Water has to reach a spray mesh from a small tank on a window cleaning robot. It hangs on an upright pane with the tank's floor toward the glass, so any of the tank's four walls may be down. Design what carries it there without power. The tank is 84 mm long, 15 mm wide and 45 mm deep inside, closed by a lid on top. The mesh sits outside one long wall, 9.5 mm off the middle of the tank's length, behind an 8 mm port. Measure from the mesh's centre, backwards along its axis, which rises 30 degrees into the tank: the middle of the tank's width is about 13.5 mm away, and the corner between the far wall and the lid about 23 mm, 1.2 mm above the axis. The part must keep touching the mesh, and it goes in before the lid. 100,000 a year.

Felt draws water by itself and is soft enough to lie on a mesh. I cut the wick from 5 mm sheet on a steel-rule die as one flat cross, with bars 5 mm wide that pass the 8 mm port.

The long bar measures 84.4 mm, 0.4 more than the tank, so it wedges between the ends and finds the water whichever end hangs low. The short bar crosses it 9.5 mm off the middle, in line with the mesh. It is 21.2 mm long: 13.5 mm forward to the mesh and 7.7 mm back to the corner of far wall and lid. Its square end, 5 mm thick and tilted by 30 degrees, meets both of them 2.2 mm short of the corner itself, 20.9 mm from the mesh, so the felt is squeezed by 0.3 mm. That corner props it, so its front end stays pressed on the mesh. It also reaches water that lies along the far wall.

All corners are rounded to 1 mm for the die.

The model, in build123d:

```python
"""Wick. The origin is the middle of the tank's length and width, on the felt's lower face.
The mesh's centre is at (-13.5, 9.5, 2.5), and +x runs from it backwards along its axis."""

from build123d import *

NOZZLE_Y = 9.5
TANK_L = 87
TANK_WALL = 1.5
WICK_W = 5
WICK_T = 5
WICK_L = 21.2
WICK_REACH = 13.5
WICK_CORNER = 1


def wick_outline():
    """A cross: the long bar, wedged between the tank's ends, finds the water whichever way the tank hangs;
    the short one presses from the corner of wall and lid onto the mesh."""
    half, end = WICK_W / 2, TANK_L / 2 - TANK_WALL + 0.2
    front, back = -WICK_REACH, WICK_L - WICK_REACH
    low, high = NOZZLE_Y - half, NOZZLE_Y + half
    return [(-half, -end), (half, -end), (half, low), (back, low), (back, high), (half, high), (half, end), (-half, end), (-half, high),
            (front, high), (front, low), (-half, low)]


with BuildPart() as wick:
    with BuildSketch() as outline:
        Polygon(*wick_outline(), align=None)
        fillet(outline.vertices(), WICK_CORNER)
    extrude(amount=WICK_T)

result = wick.part
```
